The power socket on top of a machine-tool motor must be sealed against coolant and oil, to IP65. Its flange is 35 mm square with 3 mm corners, and a round tail of 25.4 mm passes down through it.

It sits on a 36 mm square aluminium pedestal with a 28.6 mm bore for the leads. Four round stops rise 0.8 mm from the pedestal, at the corners of a 27 mm square centred on the bore. They are 5.2 mm across at the foot, and the socket's M3 screws go down through them into blind threads until flange and stops meet, metal to metal.

Design the seal between flange and pedestal. 20,000 a year.

The stops fix the closed gap at 0.8 mm, so thickness alone decides the squeeze. A 1 mm sheet is compressed by a fifth, however hard the screws are tightened. Nitrile rubber resists the oil and coolant, and a steel-rule die cuts it in one stroke.

The outline is the flange's own, 35 mm square with 3 mm corners, so nothing stands out to catch chips. The 26 mm centre hole clears the socket's tail by 0.3 mm all round. Since the pedestal's bore is 28.6 mm, the sealing land at the middle of each side is (35 − 28.6) / 2 = 3.2 mm. It is narrowest between the bore and the holes for the stops: 19.1 − 14.3 − 2.7 = 2.1 mm.

Four 5.4 mm holes fit round the stops. They locate the gasket while the socket is lowered, and keep rubber off the metal faces that have to meet.

The model, in build123d:

```python
"""Socket gasket."""

from build123d import *

SOCKET_FLANGE = 35
SOCKET_SCREWS = 27
SOCKET_TAIL_D = 25.4
GASKET_T = 1
GASKET_HOLE = 5.4
SOCKET_HOLES = [(i * SOCKET_SCREWS / 2, k * SOCKET_SCREWS / 2) for i, k in ((1, 1), (-1, 1), (-1, -1), (1, -1))]

with BuildPart() as gasket:
    with BuildSketch():
        RectangleRounded(SOCKET_FLANGE, SOCKET_FLANGE, 3)
        Circle(SOCKET_TAIL_D / 2 + 0.3, mode=Mode.SUBTRACT)
        with Locations(*SOCKET_HOLES):
            Circle(GASKET_HOLE / 2, mode=Mode.SUBTRACT)
    extrude(amount=GASKET_T)

result = gasket.part
```
